This is the floor of an indoor robot's electronics bay. Positions are from the wheel axle's middle, y backwards. It rests on M8 posts at (±122, −78) and (±122, 105) and carries 20 mm steel columns at (±76, −50) and (±76, 30), which bring down 85 N m fore and aft. Covers meet it on upright faces 24 mm above its underside, at (±108, −214) and (±84, 212), with M4 screws driven from behind. Seam strips 258 mm out need backing. Units sit on M3 patterns of 150 × 110 about (0, 132), with a middle pair, 110 × 70 about (0, −140) and 46 × 24 about (0, 30), and on M4, 40 × 100 about (−186, −10). Cables rise at (0, −62), in a snap-in grommet for a 40 mm hole. Screws below, at (±71, −75), (±71, −15) and (±95, −120), need a straight driver. 500 a year.

Columns and posts don't line up, so this plate bends. Over posts 183 mm apart, 85 N m gives 465 N; 75 mm in from the rear pair that is 35 N m, about 78 MPa across 300 mm of 3 mm plate. Mild steel takes it and welds to the columns.

It is laser cut, and four tabs, 24 mm wide, are bent up to meet the covers. They are drilled after welding, when their true place is known. The front holes are 6.2 mm, so that the cover can float on its M4 screws; the rear ones take clinch nuts for screws from outside. Two 16 mm spurs end 0.6 mm behind the seam strips.

M3 threads are tapped straight into the plate, and the M4 unit gets clinch nuts. A 40 mm hole passes the cables, and 10 mm holes lie over the screws below. Three 44 mm vents open one flank.

The part in CadQuery (millimetres):

```python
"""Deck. x and y are from the wheel axle's middle, z is from the plate's underside; the heights in the constants are from the floor."""

import math
import cadquery as cq

POSTS = [(x, y) for y in (-78, 105) for x in (122, -122)]
RING_SPACERS = [(95, -120), (-95, -120)]
ACCESS_D, SPUR_W = 10, 16
SPUR_TIP = 257.1
DECK_Z = 190
PLATE_T = 3
FLANK = [(190, -155), (240, -65), (240, 65), (185, 160)]  # corners of the plate's left side
DECK_VENT_D, DECK_VENTS = 44, [(190, y) for y in (-60, 0, 60)]
COLUMNS = [(x, y) for y in (-50, 30) for x in (76, -76)]
WAY_D = 40
FRONT_WAY = (0, -62)
DECK_WAYS = [FRONT_WAY]
TAB_W = 24
FLOAT_HOLE = 6.2
BOSSES = {"skirt front": (108, -214, 214), "skirt back": (84, 212, 214)}
POWER_AT = (0, 132)
POWER_SCREWS = (150, 110)
CONTROL_AT = (0, -140)
CONTROL_SCREWS = (110, 70)
DRIVER_AT, DRIVER_SCREWS = (0, -45), (142, 60)
CONVERTER_AT, CONVERTER_SCREWS = (-186, -10), (40, 100)
IMU_AT, IMU_SCREWS = (0, 30), (46, 24)
NUT_HOLE = {3: 4.2, 4: 5.4}
CLEAR = {3: 3.4, 4: 4.5, 5: 5.5, 6: 6.6, 8: 9}  # ISO 273, medium


def corners(pitch, at=(0, 0)):
    return [(at[0] + i * pitch[0] / 2, at[1] + j * pitch[1] / 2) for j in (-1, 1) for i in (1, -1)]


def pair(dx, dy, at=(0, 0)):
    return [(at[0] + s * dx / 2, at[1] + s * dy / 2) for s in (1, -1)]


def both_sides(half):
    return [*half, *((-x, y) for x, y in reversed(half) if x)]


BOARD_SCREWS = corners(CONTROL_SCREWS, CONTROL_AT) + corners(POWER_SCREWS, POWER_AT) + pair(0, POWER_SCREWS[1], POWER_AT)


def plate(outline, t, *holes):
    """A flat piece; holes: (diameter, places)."""
    flat = cq.Workplane("XY").polyline(outline).close().extrude(t).edges("|Z").fillet(4)
    for d, points in holes:
        flat = flat.cut(cq.Workplane("XY").pushPoints(points).circle(d / 2).extrude(t))
    return flat


def frame_plate(z, t, *holes):
    """A level plate with a bent tab for each cover boss.
    It has a spur behind each seam strip, and a hole for the driver over each screw below."""
    tabs = BOSSES.values()
    edges = [(x + TAB_W / 2 + 6, y - math.copysign(2 * t + 2, y)) for x, y, _ in tabs]
    root = max(FLANK)[0]
    edges += [(root, -SPUR_W / 2), (SPUR_TIP, -SPUR_W / 2), (SPUR_TIP, SPUR_W / 2), (root, SPUR_W / 2)]
    below = RING_SPACERS + corners(DRIVER_SCREWS, DRIVER_AT)
    outline = both_sides(sorted(edges + FLANK, key=lambda p: p[1]))
    shelf = plate(outline, t, *holes, (ACCESS_D, below))
    for x, y, height in tabs:
        side = math.copysign(1, y)
        top = height - z + 10
        for at in (x, -x):
            tab = (
                cq.Workplane("YZ", origin=(at, 0, 0))
                .moveTo(y - side * (2 * t + 4), 0)
                .lineTo(y - side * 2 * t, 0)
                .tangentArcPoint((y, 2 * t), relative=False)
                .lineTo(y, top)
                .lineTo(y - side * t, top)
                .lineTo(y - side * t, 2 * t)
                .tangentArcPoint((y - side * 2 * t, t), relative=False)
                .lineTo(y - side * (2 * t + 4), t)
                .close()
                .extrude(TAB_W / 2, both=True)
            )
            shelf = shelf.union(tab)
        # wide holes at the front, those of clinch nuts at the back
        d = NUT_HOLE[4] if y > 0 else FLOAT_HOLE
        shelf = shelf.cut(
            cq.Workplane("XZ", origin=(0, y, height - z))
            .pushPoints([(x, 0), (-x, 0)])
            .circle(d / 2)
            .extrude(side * t)
        )
    return shelf


boards = BOARD_SCREWS + corners(IMU_SCREWS, IMU_AT)

result = frame_plate(DECK_Z, PLATE_T, (CLEAR[8], POSTS), (CLEAR[6], COLUMNS), (3, boards),
                     (NUT_HOLE[4], corners(CONVERTER_SCREWS, CONVERTER_AT)), (WAY_D, DECK_WAYS), (DECK_VENT_D, DECK_VENTS))
```
